Fitters set the reach of a door closer's forearm by screwing this part in or out of a tube tapped M8 x 1.25. Its other end is joined to a folded link by a 4 mm cross rivet, between cheeks 3.6 mm apart.

Take that rivet as the datum. The tube's mouth must be able to stand anywhere from 37.5 to 106.5 mm from it, and a 4 mm thick lock nut has to fit on this part's thread outside the mouth at every setting. The tube's thread is 81 mm deep. The forearm carries 820 N at most, in either direction, and is left in indoor air with some thread exposed. 100,000 a year.

At the longest setting the rod still needs a sound grip in the tube. It ends 116.5 mm from the rivet, so 10 mm stay in the tube, with seven full turns engaged. At the shortest setting 79 mm is inside, 2 mm less than the tube's thread.

The lock nut then sits between 33.5 and 37.5 mm, so the rod's thread starts earlier, at 20.7 mm. It also stops short of the flattened end, which returns to full round 16.3 mm from the rivet.

That end is pressed to a blade 3.2 mm thick, an easy fit between the cheeks, and 15.7 mm wide, with a 4.2 mm hole. The pressing needs a ductile steel, and 820 N on an M8 thread is only 22 MPa, so 8 mm S235 bar does. The thread has a 0.8 mm chamfer to start it. Zinc plating protects the part that stays exposed.

The part in FreeCAD (millimetres):

```python
"""Rod, along z from the tip of its flat end at z = 0; the rivet, the brief's datum, is at z = 6.3."""

import FreeCAD as App
import Part
from FreeCAD import Vector

FOREARM_L = 242.5
TUBE_END = 119.5
ROD_D = 8
ROD_IN = 10
BLADE_L, BLADE_HOLE = 13, 6.3  # the flat end, and its hole from the tip
LINK_L = 16.5
RIVET_HOLE = 4.2
ROD_L = FOREARM_L - LINK_L + BLADE_HOLE - TUBE_END + ROD_IN


def slot(length, width, z):
    """A wire with round ends, long in x, centred on the z axis"""
    r = width / 2
    x = length / 2 - r
    p1, p2 = Vector(-x, r, z), Vector(x, r, z)
    p3, p4 = Vector(x, -r, z), Vector(-x, -r, z)
    return Part.Wire(
        [
            Part.LineSegment(p1, p2).toShape(),
            Part.Arc(p2, Vector(x + r, 0, z), p3).toShape(),
            Part.LineSegment(p3, p4).toShape(),
            Part.Arc(p4, Vector(-x - r, 0, z), p1).toShape(),
        ]
    )


def flat_end(d, thick, wide):
    """An end pressed flat across y, from z = 0 to where it is round again"""
    blade = Part.Face(slot(wide, thick, 0)).extrude(Vector(0, 0, BLADE_L))
    taper = Part.makeLoft(
        [slot(wide, thick, BLADE_L), slot(d + 0.01, d, BLADE_L + 1.2 * d)], True
    )
    rivet = Part.makeCylinder(
        RIVET_HOLE / 2, d, Vector(0, -d / 2, BLADE_HOLE), Vector(0, 1, 0)
    )
    return blade.fuse(taper).cut(rivet)


barrel_z = BLADE_L + 1.2 * ROD_D
barrel = Part.makeCylinder(ROD_D / 2, ROD_L - barrel_z, Vector(0, 0, barrel_z))
top_edges = [e for e in barrel.Edges if e.CenterOfMass.z > ROD_L - 0.1]
barrel = barrel.makeChamfer(0.8, top_edges)
rod = flat_end(ROD_D, 0.4 * ROD_D, 1.96 * ROD_D).fuse(barrel)

result = rod
Part.show(result)
```
